In a spring-applied brake this moving plate is pushed against a friction disc, and pulled off it by a magnet.
- Magnet poles: two flat rings, 16.5 to 27 mm and 40 to 51 mm in diameter. Travel to them is 0.12 mm new, held within 0.03 mm.
- Six springs, 3.5 mm wide, push with 139 N in all, on a 45.5 mm circle at 0, 60, 120 degrees and so on.
- Friction disc on the other face: rubs from 32 to 40 mm diameter and puts up to 1.1 N m on the plate.
- Three fixed posts, 4.5 mm in diameter, stand on the 45.5 mm circle at 30, 150 and 270 degrees. They may guide the plate and take its torque.
- At 90 degrees a connector, 4.6 mm wide and 3.6 mm deep, passes through, centred 23.2 mm off the axis.
- A 15 mm shaft turns in the middle; the housing round it is 52.7 mm wide.
- No oil or grease. 20,000 a year.

The plate closes the magnet's circuit, so it is soft DC01 steel and covers both poles: 51 mm outside, 16.5 mm in the bore, which also clears the shaft by 0.7 mm.

Thickness follows from the flux. Pulling 139 N over these pole areas takes about 0.29 mWb. It crosses the plate at the inner pole's edge, through 2π × 13.5 × 2.9 = 246 mm², at 1.2 T. That is short of saturation, so 2.9 mm is enough.

Three open notches, 4.6 mm wide, slide on the posts with 0.1 mm of play. Each post takes about 1.1 / (3 × 0.0228) = 16 N. A fourth notch, 6.5 mm wide, passes the connector. All four end outside the 40 mm friction ring, so the rubbing face is whole.

The outline is blanked in one stroke of a compound die. Both faces are then ground, because the gap allows only 0.03 mm of error. Nickel plating keeps off rust where oil is forbidden.

CAD program (build123d, mm):

```python
"""Armature."""

from build123d import *

BRAKE_D = 51
BODY_BORE = 16.5
BRAKE_PCD = 45.5
BRAKE_ANGLES = [30, 150, 270]
ARMATURE_T = 2.9
ARMATURE_BORE = BODY_BORE
LINING_OD = 40
LEAD_NOTCH_W = 6.5
SPACER_OD = 4.5
SPACER_PLAY = 0.1
NOTCH_R = 1.5


def brake_plate_outline(notches):
    """A disc of the brake's diameter with round-bottomed notches, each (angle, width, radius of its centre)."""
    with BuildSketch() as disc:
        Circle(BRAKE_D / 2)
        for angle, width, r in notches:
            with Locations(Rot(0, 0, angle) * Pos(r + width, 0)):
                SlotCenterToCenter(2 * width, width, mode=Mode.SUBTRACT)
        fillet([v for v in disc.vertices() if Vector(v).length > BRAKE_D / 2 - 0.01 and abs(v.Y) > 0.01], NOTCH_R)
    return disc.sketch


LEAD_NOTCH = (90, LEAD_NOTCH_W, (LINING_OD + LEAD_NOTCH_W) / 2 + 0.1)
ARMATURE_NOTCHES = [LEAD_NOTCH, *[(a, SPACER_OD + SPACER_PLAY, BRAKE_PCD / 2) for a in BRAKE_ANGLES]]

with BuildPart() as armature:
    with BuildSketch():
        add(brake_plate_outline(ARMATURE_NOTCHES))
        Circle(ARMATURE_BORE / 2, mode=Mode.SUBTRACT)
    extrude(amount=ARMATURE_T)

result = armature.part
```
